The sealed equipment bay of a pilotless target aircraft ends in front in a flat aluminium ring, square to the fuselage axis, with a 130 mm opening that must be closed against sea water after a splashdown; allow for 2 m of water, or 20 kPa. Measured from that axis, four bolt heads of 13 mm stand on the ring's front face at a radius of 90 mm, and a foam block begins 12 mm ahead of the face. One 6 mm air hose passes on the axis in a standard rubber grommet, which needs a 9 mm hole in a 3 mm sheet; 20 are needed a year.

The part is a lid with one hole, so I cut a flat disc by laser from 5052, which stands salt air and bonds well to the aluminium ring.

The diameter lies between two limits. The opening has a radius of 65 mm, and the bolt heads begin at 90 − 6.5 = 83.5 mm. A 160 mm disc laps the ring by 15 mm all round for the sealing bond, and stays 3.5 mm clear of the heads.

The grommet sets the thickness at 3 mm. Under 20 kPa a disc held at a 65 mm radius sees about 1.24 × 0.02 × 65² / 3² = 12 MPa, and about twice that at the hole, so it needs no ribs. The 9 mm hole sits in the middle. At 3 mm the disc also leaves 9 mm to the foam.

CAD program (CadQuery, mm):

```python
"""Bay plate."""

import cadquery as cq

BAY_PLATE = (160, 3)
GROMMET_HOLE = 9


def make_bay_plate():
    """It closes the equipment bay in front; the pitot hose passes in a grommet, set in sealant."""
    return (
        cq.Workplane("XY")
        .circle(BAY_PLATE[0] / 2)
        .circle(GROMMET_HOLE / 2)
        .extrude(BAY_PLATE[1])
    )


result = make_bay_plate()
```
